Lower half of a 5 g camera's case, hung under a small quadcopter. Datum: x forward from the craft's middle, z from the plane where the case splits; mm.
- Hooks from above: at x -12 and 7, both sides, 3.6 wide, 20.2 apart inside, barbs 1.1 deep that catch at z -2.3
- Circuit board: 0.8 thick, x -17.2 to 10.7, 16.6 wide, top at z 0, chips below; its corners are cut away behind x -14.5 outside y ±6.3, and ahead of x 6.5 outside y ±4.8
- Lid: outline x -18.3 to 11.8, 20 wide; pins 1.2 across, 2.2 long at (-16.3, ±8); screws 1.4 x 5 at (9, ±6.7), heads at z 1
- Lens head: 10.6 wide, pivots 2 across at x 17.8, z 0, an O-ring of 1 cord on each side
- Recording light at (-12, -5.9), to be seen from below
- Ground is at z -14
- 60,000 a year

I let the split run through the lens pivots. Each half then forms half of an eye, the head drops in from above, and no pin has to be threaded through. The cheeks stand 6.1 mm from the middle, which leaves 0.8 mm beside the head, so a 1 mm O-ring is squeezed by a fifth and holds the tilt by friction.

The tub is 4.3 mm deep, because a 5 mm screw reaches 4 mm below the split and should not come through. Blocks in the front corners take the screws and blocks in the rear corners take the lid's pins. Ribs carry the board's edges at z -0.8, so the lid can trap it without screws.

Rebates in the sides give the hooks a ledge at z -2.3, and the 0.8 mm wall steps inward behind them to stay even. A 1.5 mm hole shows the recording light. Polypropylene is light and survives knocks; it is moulded with a plain parting at the split.

CAD program (CadQuery, mm):

```python
"""Camera tub. Here z is measured from the ground, so the case splits at z 14."""

import math
import cadquery as cq

WALL = 0.8
DRAFT = math.tan(math.radians(0.6))
PILOT_D = 1.1
BOSS_D = 2.9
BOARD_T = 0.8
STRAPS = (-12, 7)
STRAP_W = 3.6
HOOK = 1
LEDGE_Z = 11.7
CASE_X, CASE_W, CASE_Z, CASE_SPLIT, CASE_R = (-18.3, 11.8), 20, (9.7, 20.8), 14, 0.9
CASE_SCREWS, CASE_PINS, CASE_PIN_D = [(9, -6.7), (9, 6.7)], [(-16.3, -8), (-16.3, 8)], 1.2
CASE_RIBS = (-7, 5.2)
CAMERA_BOARD_W = 16.6
STATUS_LIGHT, STATUS_D = (-12, -5.9), 1.5  # the recording light shines through the floor
PIVOT_X = 17.8
PIVOT_D = 2
CHEEK_Y = (6.1, 7.4)
CHEEK_R = 2.6
EYE_BOSS = (3.4, 0.3)  # a raised ring round each pivot
EYE_D = PIVOT_D + 0.2


def drafted(x0, x1, y0, y1, small, large, r=0.0):
    """A block that has these sizes at the height large, and narrows by the draft toward the height small."""
    sections = []
    for z, less in ((small, 2 * DRAFT * abs(large - small)), (large, 0)):
        section = cq.Sketch().rect(abs(x1 - x0) - less, abs(y1 - y0) - less)
        if r:
            section = section.vertices().fillet(r).reset()
        sections.append(section.moved(cq.Location(((x0 + x1) / 2, (y0 + y1) / 2, z))))
    return cq.Workplane().placeSketch(*sections).loft(ruled=True)


def post(x, y, d, tip, root):
    """A drafted post or core pin, d across at its tip."""
    return cq.Solid.makeCone(
        d / 2, d / 2 + DRAFT * abs(root - tip), abs(root - tip), cq.Vector(x, y, tip), cq.Vector(0, 0, root - tip)
    )


BARB_Y = CASE_W / 2 - HOOK


def case_body(z, wall=0.0):
    """The camera's case from its split to the height z. With wall: the room in it."""
    corner = CASE_R - 0.75 * wall
    return (
        drafted(
            CASE_X[0] + wall, CASE_X[1] - wall,
            wall - CASE_W / 2, CASE_W / 2 - wall,
            z + math.copysign(wall, CASE_SPLIT - z), CASE_SPLIT,
            corner,
        )
        .faces("<Z" if z < CASE_SPLIT else ">Z")
        .edges()
        .fillet((corner + 0.2) / 2)
    )


def cheeks():
    """Two cheeks at the nose, with their half of the lens head's eyes."""
    eye_r, boss_r = EYE_D / 2, EYE_BOSS[0] / 2
    diagonal = CHEEK_R * math.sqrt(0.5)
    cheek = (
        cq.Workplane("XZ")
        .moveTo(CASE_X[1] - 0.4, CASE_SPLIT)
        .lineTo(CASE_X[1] - 0.4, CASE_SPLIT - CHEEK_R - 0.2)
        .lineTo(PIVOT_X, CASE_SPLIT - CHEEK_R)
        .threePointArc((PIVOT_X + diagonal, CASE_SPLIT - diagonal), (PIVOT_X + CHEEK_R, CASE_SPLIT))
        .lineTo(PIVOT_X + eye_r, CASE_SPLIT)
        .threePointArc((PIVOT_X, CASE_SPLIT - eye_r), (PIVOT_X - eye_r, CASE_SPLIT))
        .close()
        .extrude(-CASE_W)
        .intersect(drafted(0, 30, *CHEEK_Y, CASE_SPLIT - 8, CASE_SPLIT))
    )
    boss = (
        cq.Workplane("XZ", origin=(0, CHEEK_Y[1] + EYE_BOSS[1], 0))
        .moveTo(PIVOT_X - boss_r, CASE_SPLIT)
        .threePointArc((PIVOT_X, CASE_SPLIT - boss_r), (PIVOT_X + boss_r, CASE_SPLIT))
        .lineTo(PIVOT_X + eye_r, CASE_SPLIT)
        .threePointArc((PIVOT_X, CASE_SPLIT - eye_r), (PIVOT_X - eye_r, CASE_SPLIT))
        .close()
        .extrude(EYE_BOSS[1] + 0.2)
    )
    return cheek.union(boss).mirror("XZ", union=True)


def case_corner(x, y, size, tip, root):
    """A block in a corner of the case, round a screw or a pin."""
    i, j = math.copysign(1, x), math.copysign(1, y)
    return drafted(x - i * size, x + i * 6, y - j * size, y + j * 6, tip, root, size - 0.2)


def case_ribs(tip, root):
    """Ribs that trap the camera board's edges."""
    return [
        drafted(x - WALL / 2, x + WALL / 2, s * (CAMERA_BOARD_W / 2 - 0.8), s * CASE_W, tip, root)
        for x in CASE_RIBS
        for s in (-1, 1)
    ]


def hook_recesses(more=0.0):
    """The rebates in the camera tub's sides, in which the hooks catch."""
    half = STRAP_W / 2 + 0.2 + more
    return [
        drafted(x - half, x + half, s * (BARB_Y - 0.15 - more), s * CASE_W, LEDGE_Z + more, CASE_Z[0] - 0.5)
        for x in STRAPS
        for s in (-1, 1)
    ]


floor = CASE_Z[0] + WALL

room = case_body(CASE_Z[0], WALL)
for recess in hook_recesses(WALL):
    room = room.cut(recess)
for x, y in CASE_SCREWS:
    room = room.cut(case_corner(x, y, BOSS_D / 2 + 0.1, CASE_SPLIT + 1, floor))
for x, y in CASE_PINS:
    room = room.cut(case_corner(x, y, CASE_PIN_D + 0.2, CASE_SPLIT + 1, floor))
for rib in case_ribs(CASE_SPLIT - BOARD_T, floor):
    room = room.cut(rib)

tub = case_body(CASE_Z[0]).cut(room).union(cheeks())
for recess in hook_recesses():
    tub = tub.cut(recess)
for x, y in CASE_SCREWS:
    tub = tub.cut(post(x, y, PILOT_D, CASE_Z[0] - 1, CASE_SPLIT + 1))
tub = (
    tub.copyWorkplane(cq.Workplane("XY", origin=(0, 0, CASE_SPLIT)))
    .pushPoints(CASE_PINS)
    .hole(CASE_PIN_D + 0.16, 3)
)
tub = (
    tub.copyWorkplane(cq.Workplane("XY", origin=(0, 0, floor)))
    .pushPoints([STATUS_LIGHT])
    .hole(STATUS_D, WALL)
)

result = tub
```
